A folding drone arm has a hinge between a fixed spigot and a moving knuckle. This part covers the closed hinge and keeps it straight; moved outwards, it frees the hinge.

- Datum: the spigot's collar face, 39 mm in diameter; distances run outwards along the arm.
- Spigot and knuckle are both 33.95 mm in diameter. The hinge ends at 32 mm.
- The knuckle has an M34 × 2 external thread from 35 to 54 mm.
- An O-ring sits on the spigot at 2.5 mm, in a groove 31.6 mm in diameter; its cord is 1.5 mm.
- A fixed stop at 90 mm, 35 mm in diameter, limits outward travel. Between the thread and the stop the arm is at most 31.6 mm in diameter.
- Landing shock tries to open the hinge with 40 N·m.
- Worked by hand, also in gloves, 2,000 times; rain and grit.
- 2,400 a year.

The space sets the length. The sleeve is 54 mm long, so against the stop its mouth stands at 36 mm, 4 mm clear of the hinge. Its thread leaves the knuckle's after 15 mm, about 8 turns; from there it slides to the stop, and nothing comes loose.

Only the outer 15 mm is threaded. The rest is a plain 34 mm bore that bridges both halves of the joint. It squeezes the O-ring from 1.5 to 1.2 mm, which seals the mouth and resists turning; a lead-in 0.8 mm long guides it over the ring.

The outside is 40 mm, with eight flutes 1.4 mm deep for grip. They leave 1.6 mm of wall. Even if the whole sleeve were that thin, 40 N·m would give 26 MPa, so 6061 is enough. It is turned, the flutes are milled, and anodising protects the surface from grit.

The part in build123d (millimetres):

```python
"""Lock sleeve. X runs outwards along the arm; the spigot's collar face, the brief's datum, lies at x = 48."""

import math
from build123d import *

JOINT_D = 34
SLEEVE_D = 40
SLEEVE_FROM = 48
SLEEVE_TO = 102
FLUTES, FLUTE_D, FLUTE_DEEP, FLUTE_L = 8, 12.7, 1.4, 42


def polar(r, angle):
    return r * math.cos(math.radians(angle)), r * math.sin(math.radians(angle))


def ring_of(r, count, first=0):
    return [polar(r, first + 360 * k / count) for k in range(count)]


def outline(points, r=0, on=Plane.XY):
    with BuildSketch(on) as face:
        Polygon(*points, align=None)
        if r:
            fillet(face.vertices(), r)
    return face.sketch


def discs(spots, d, on=Plane.XY):
    with BuildSketch(on) as face:
        with Locations(*spots):
            Circle(d / 2)
    return face.sketch


def lathe(profile, axis=Axis.Z, mode=Mode.ADD):
    """Revolves a profile of (diameter, station) about Z or X."""
    revolve(outline([(d / 2, s) if axis == Axis.Z else (s, d / 2) for d, s in profile], on=Plane.XZ), axis, mode=mode)


SLEEVE_OUTSIDE = [(SLEEVE_D - 2, SLEEVE_FROM), (SLEEVE_D, SLEEVE_FROM + 1), (SLEEVE_D, SLEEVE_TO - 2.5), (SLEEVE_D - 3, SLEEVE_TO)]
SLEEVE_INSIDE = [(JOINT_D + 0.8, SLEEVE_FROM), (JOINT_D, SLEEVE_FROM + 0.8), (JOINT_D, SLEEVE_TO)]
FLUTE_SPOTS = ring_of((SLEEVE_D + FLUTE_D) / 2 - FLUTE_DEEP, FLUTES, 180 / FLUTES)

with BuildPart() as sleeve:
    lathe([*SLEEVE_OUTSIDE, *SLEEVE_INSIDE[::-1]], Axis.X)
    extrude(discs(FLUTE_SPOTS, FLUTE_D, Plane.YZ.offset(SLEEVE_TO)), -FLUTE_L, mode=Mode.SUBTRACT)

result = sleeve.part
```
